A pair of these cheeks holds and shields the camera in a quadcopter's nose. Side view datum: x forward from the aircraft's centre, y up from the floor plate's top face, mm.

- Floor plate, 3 mm thick, front edge at x = 99.5. It has two slots, 2.7 wide: x = 72.03 to 79.35 and 87.65 to 94.97, with square ends at 72.03 and 94.97.
- Roof plate, 2 mm thick, underside at y = 35 on posts, front edge at x = 94, with one slot 2.7 wide from x = 84.15 to 91.85.
- The cheek must stand by itself with the roof off, and must not rattle with it on.
- Camera: 19 mm wide, under 30 g, one M2 screw into each side, about 14 to 23 mm above the floor. Its position must be adjustable.
- Acceleration up to 8 g, and frequent nose-first crashes.
- 800 a year.

At 8 g the camera pulls with under 3 N, so crashes and fit decide this part. I rout it from 2.5 mm carbon-epoxy sheet, which enters the 2.7 mm slots even when it is slightly over size.

Two feet, 6 mm long, span 23.00 mm over their outer ends, against 22.94 between the slots' square ends. The cheek presses in and stands without a screw. The shoulder behind the upper tab is at 35.04 mm, just above the posts, so the roof clamps it when it is screwed down; in front of the tab the edge is cut clear of the roof. All tabs stop 0.2 mm short of the far face. Round reliefs at their roots let the shoulders seat flat despite the cutter's radius.

The front edge runs to a blunt point at about x = 109, 9 mm ahead of the floor, so that it is struck before the floor plate. Above, a brow covers the roof's front edge. Three sloping slots, 2.3 x 6.5 mm, let the M2 screw sit at different heights and reaches. Behind them the cheek is cut back to save mass.

The part in build123d (millimetres):

```python
"""Camera plate. Flat, with y upward from the floor plate's top face."""

from build123d import *

SIDES = (-1, 1)
MIDDLE_T = 3
TOP_T = 2
CAMERA_T = 2.5
ROOM = 35
CAMERA_TAIL, CAMERA_FOOT, CAMERA_BROW = 67, 100.5, 94.3
CAMERA_FRONT = [(109.5, 18, 5), (99, 37.3, 3)]
CAMERA_NECK, CAMERA_BACK = 81, [(88.5, 20, 6), (88.5, 13, 2.5), (CAMERA_TAIL, 13, 7)]
CAMERA_SLOTS, CAMERA_SLOT_L, CAMERA_SLOT_W, CAMERA_SLOT_ANGLE = [(99, 14), (96.5, 18.5), (94, 23)], 6.5, 2.3, 38  # for M2
FOOT_TABS, TAB_L, HEAD_TAB, HEAD_TAB_L, TAB_SHORT, TAB_RELIEF = (75, 92), 6, 88, 5, 0.2, 1.2
CAMERA_H = ROOM + 0.04  # the top plate bears on the camera plates' shoulders before it meets the standoffs


def rounded(corners):
    """A polygon whose corners are (x, y, radius)."""
    with BuildSketch() as shape:
        Polygon(*[c[:2] for c in corners], align=None)
        for x, y, radius in corners:
            if radius:
                fillet(shape.vertices().sort_by_distance((x, y, 0))[0], radius)
    return shape.sketch


half, down, up = TAB_L / 2, TAB_SHORT - MIDDLE_T, ROOM + TOP_T - TAB_SHORT
foot = [c for x in FOOT_TABS for c in ((x - half, 0, 0), (x - half, down, 0.6), (x + half, down, 0.6), (x + half, 0, 0))]
rear, front = HEAD_TAB - HEAD_TAB_L / 2, HEAD_TAB + HEAD_TAB_L / 2
head = [(front, CAMERA_H, 0), (front, up, 0.6), (rear, up, 0.6), (rear, CAMERA_H, 0), (CAMERA_NECK, CAMERA_H, 0.5)]
brow = [(CAMERA_BROW, CAMERA_FRONT[-1][1], 0.8), (CAMERA_BROW, CAMERA_H, 0)]
reliefs = [(x + side * (half + TAB_RELIEF), 0) for x in FOOT_TABS for side in SIDES]
with BuildPart() as plate:
    with BuildSketch():
        add(rounded([(CAMERA_TAIL, 0, 0.6), *foot, (CAMERA_FOOT, 0, 1), *CAMERA_FRONT, *brow, *head, *CAMERA_BACK]))
        with Locations(*reliefs, (rear - TAB_RELIEF, CAMERA_H)):
            Circle(TAB_RELIEF, mode=Mode.SUBTRACT)
        with Locations(((front + CAMERA_BROW) / 2, CAMERA_H)):
            SlotOverall(CAMERA_BROW - front, 2 * TAB_RELIEF, mode=Mode.SUBTRACT)
        with Locations(*CAMERA_SLOTS):
            SlotOverall(CAMERA_SLOT_L, CAMERA_SLOT_W, CAMERA_SLOT_ANGLE, mode=Mode.SUBTRACT)
    extrude(amount=CAMERA_T)

result = plate.part
```
